This piece ties the two floor rails of a pet feeder together and carries its only post. The rails' inner faces are 217.8 mm apart, and the rails reach from 11 to 33.2 mm above the floor.

Take the centre of the post's end face as datum. The post is 22.2 mm square with a 2.1 mm wall. A 17.46 mm square nut, tapped M8, stands 10.2 mm down out of it and must keep the post from turning. An M8 x 16 button-head screw comes up from below, with a head 14 mm wide and 4.4 mm high, and pulls with 3.8 to 6.1 kN. Its head must stay clear of the floor.

A dog's paw tips the post sideways with 14.6 N m. Owners do this joint up themselves, so expect overtightening. Yearly need: 30,000.

The post needs a flat seat on top, a socket for its nut and a wall below for the screw. A flat rectangular tube gives all three without added pieces: 25.4 x 12.7 mm, S235, 2.1 mm wall, sawn to 217.8 mm to fit between the rails and be welded there.

The top wall is laser-cut to an 18 mm square hole, 0.54 mm larger than the nut; a broach could not pass the lower wall. The bottom wall has a 9 mm hole for the screw. Inside, the lower wall lies 10.6 mm below the seat, so the nut stops 0.4 mm short of it. The post's end therefore seats first, and if an owner overtightens, the wall bends up on to the nut and goes no further.

The tube is shallower than the rails. With its top 2 mm below theirs, the screw head ends 14 mm above the floor.

The model, in FreeCAD:

```python
"""Crossbar. The origin is the tube's centre, 6.35 mm below the centre of the post's end face; z points up."""

import FreeCAD as App
import Part
from FreeCAD import Vector

TUBE = 22.225
RAIL_PITCH = 240
CROSS_W, CROSS_H, CROSS_R = 25.4, 12.7, 2.5  # 1 x 1/2 inch tube
CROSS_WALL = 2.1  # 14 gauge: bears the base screw without a crush tube
BOLT_HOLE = 9  # clearance for M8
NUT_R = 0.3
MORTISE = 18  # the nut stands out of the post into this square hole, so that the post cannot turn
CROSS_LENGTH = RAIL_PITCH - TUBE


def fillet_along(shape, axis, radius):
    edges = [e for e in shape.Edges if abs(e.tangentAt(e.FirstParameter).dot(axis)) > 0.99]
    return shape.makeFillet(radius, edges)


def bar(width, height, radius, length):
    box = Part.makeBox(width, length, height, Vector(-width / 2, -length / 2, -height / 2))
    return fillet_along(box, Vector(0, 1, 0), radius)


def tube(width, height, wall, radius, length):
    outer = bar(width, height, radius, length)
    inner = bar(width - 2 * wall, height - 2 * wall, radius - wall, length)
    return outer.cut(inner)


mortise = fillet_along(
    Part.makeBox(MORTISE, MORTISE, CROSS_H, Vector(-MORTISE / 2, -MORTISE / 2, 0)),
    Vector(0, 0, 1),
    NUT_R,
)
bolt_hole = Part.makeCylinder(BOLT_HOLE / 2, 2 * CROSS_H, Vector(0, 0, -CROSS_H))

crossbar = (
    tube(CROSS_W, CROSS_H, CROSS_WALL, CROSS_R, CROSS_LENGTH)
    .cut(bolt_hole)
    .cut(mortise)
    .removeSplitter()
)

result = crossbar
Part.show(result)
```
